A robot's wrist turns its drive round two corners, and at each corner a short shaft links a mitre gear to a spur gear. There are two such shafts in a robot, or 600 a year.

Distances are from the point where the mitre gears' axes meet:
- Mitre gear: module 2, 20 teeth, face 9 mm, 12 mm bore with a 4 mm keyway, from 15 to 33 mm. A 2 mm shim behind it sets its mesh.
- Bearings: two of 12 x 28 x 8, at 35 to 43 mm and 70 to 78 mm, in one 28 mm bore.
- Spur gear: 51 mm pitch circle, 12 mm bore with a 4 mm keyway, from 78 to 96 mm.
- Both gears must be clamped endwise without play.
- Load: 9.4 N m, reversing, up to 2,300 rpm, in grease.

Both gears overhang their bearings, so bending decides the material. The mitre teeth carry about 9.4 / 0.0168 = 560 N, some 22 mm ahead of the first bearing's middle. That is 12.4 N m on a 12 mm section, or about 75 MPa, and it reverses with every turn. Turned 42CrMo4 takes that with room for the key seats.

The shaft is 80 mm long. Between the bearings it is 15 mm thick, and the two shoulders, 27 mm apart, set the bearings' spacing. Outside them it is 12 mm, to a k5 fit.

Each end stops 0.5 mm inside its gear and has an M5 thread 11 mm deep. A screw and washer then clamp gear and bearing against the shoulder, with the shim between them at the mitre end, and nothing can creep when the torque reverses. Keys of 4 x 4 x 12 carry the torque.

The part in CadQuery (millimetres):

```python
"""Cross shaft."""

import cadquery as cq

PITCH = {5: 0.8}
TAP_DRILL = {5: 4.2}
KEYS = {12: (4, 4, 2.5)}  # DIN 6885: wide, high, deep
BEARINGS = {"6001": (12, 28, 8)}  # all with C3 clearance
EDGE = 0.5

SMALL_MITRE_WEB = 15
SMALL_SHOULDER = 35
MITRE_SEAT = (SMALL_SHOULDER, SMALL_SHOULDER + BEARINGS["6001"][2])
WRIST_GEAR_HIGH = 18
END_THREAD = (5, 11)
SHOULDER_15 = 15
KEY_12 = 12
JOURNAL_12 = BEARINGS["6001"][0] + 0.005  # k5
OUTER_BEARING = 70
CROSS_GEAR = OUTER_BEARING + BEARINGS["6001"][2]
CROSS_END = CROSS_GEAR + WRIST_GEAR_HIGH
CROSS_SHAFT = (SMALL_MITRE_WEB + 0.5, CROSS_END - 0.5)
CROSS_SHAFT_KEYS = (25.5, CROSS_GEAR + 9)


def turned(d, low, high):
    """A cylinder along Z with both ends chamfered."""
    return (
        cq.Workplane("XY", origin=(0, 0, low))
        .circle(d / 2)
        .extrude(high - low)
        .edges("%CIRCLE")
        .chamfer(EDGE)
    )


def make_cross_shaft():
    shaft = turned(JOURNAL_12, *CROSS_SHAFT).union(
        turned(SHOULDER_15, MITRE_SEAT[1], OUTER_BEARING)
    )

    # The key seats, on the +X side
    wide, high, deep = KEYS[12]
    floor = cq.Plane(origin=(12 / 2 - deep, 0, 0), xDir=(0, 0, 1), normal=(1, 0, 0))
    keys = (
        cq.Workplane(floor)
        .pushPoints([(middle, 0) for middle in CROSS_SHAFT_KEYS])
        .slot2D(KEY_12, wide)
        .extrude(high)
    )
    shaft = shaft.cut(keys)

    # The tapped holes, each with its core drilled three pitches deeper
    d, depth = END_THREAD
    for end in ("<Z", ">Z"):
        shaft = (
            shaft.faces(end)
            .workplane(origin=(0, 0, 0))
            .cboreHole(TAP_DRILL[d], d, depth, depth + 3 * PITCH[d])
        )
    return shaft


result = make_cross_shaft()
```
